Four feet carry the control box of a cleaning robot between two frame rails. Take the line where the box's upright side meets the level of the rail's top as the datum. The rail's slot, with M5 nuts, runs 20 mm outward from it, and the rail's outer edge is at 30 mm. The box has an M5 thread 12 mm above it. Box and battery weigh 5.7 kg together and see knocks of 3 g, so 42 N a foot. Outdoors, with some spray. Both screws are put in with a hexagon key, and 2,000 feet are used a year.

Two faces at right angles, with one screw in each, are a piece of angle section. I saw it from 30 × 20 × 3 mm 6063 and drill two holes. Folded sheet would do too, but needs a bend for what the section already has.

The 30 mm leg lies on the rail and ends flush with its outer edge, with its hole 20 mm from the corner. The 20 mm leg stands against the box, with its hole 12 mm up. Both are 5.5 mm, which leaves a little room to line up the four feet.

The piece is 30 mm wide along the rail. With 42 N at the rail's screw, 17 mm from the upright leg, the flat leg bends with 0.7 N m, or about 16 MPa. The two M5 heads stay clear of each other, so either screw can be tightened last.

The model, in FreeCAD:

```python
"""Box foot."""

import FreeCAD as App
import Part
from FreeCAD import Vector

CLEAR = {3: 3.4, 4: 4.5, 5: 5.5, 6: 6.6}
RAIL_X = 108
TRAY_W = 176
FOOT = (30, 20, 3)
FOOT_W = 30
FOOT_HOLE = 12
X = Vector(1, 0, 0)
Y = Vector(0, 1, 0)


def hole_tool(point, z_dir, diameter, depth):
    """A hole that reaches depth to either side of its place."""
    return Part.makeCylinder(diameter / 2, 2 * depth, point - z_dir * depth, z_dir)


def angle_bar(long, short, thickness, width):
    """A length of angle section: its corner is the z axis, its legs lie along x and y."""
    corners = [(0, 0), (long, 0), (long, thickness), (thickness, thickness), (thickness, short), (0, short)]
    points = [Vector(x, y, -width / 2) for x, y in corners]
    profile = Part.Face(Part.makePolygon(points + points[:1]))
    return profile.extrude(Vector(0, 0, width))


FOOT_REACH = RAIL_X - TRAY_W / 2
width = FOOT_W
hole = CLEAR[5]

part = angle_bar(*FOOT, width)
part = part.cut(hole_tool(Vector(FOOT_REACH, 0, 0), Y, hole, FOOT[2]))
part = part.cut(hole_tool(Vector(0, FOOT_HOLE, 0), X, CLEAR[5], FOOT[2]))

result = part
Part.show(result)
```
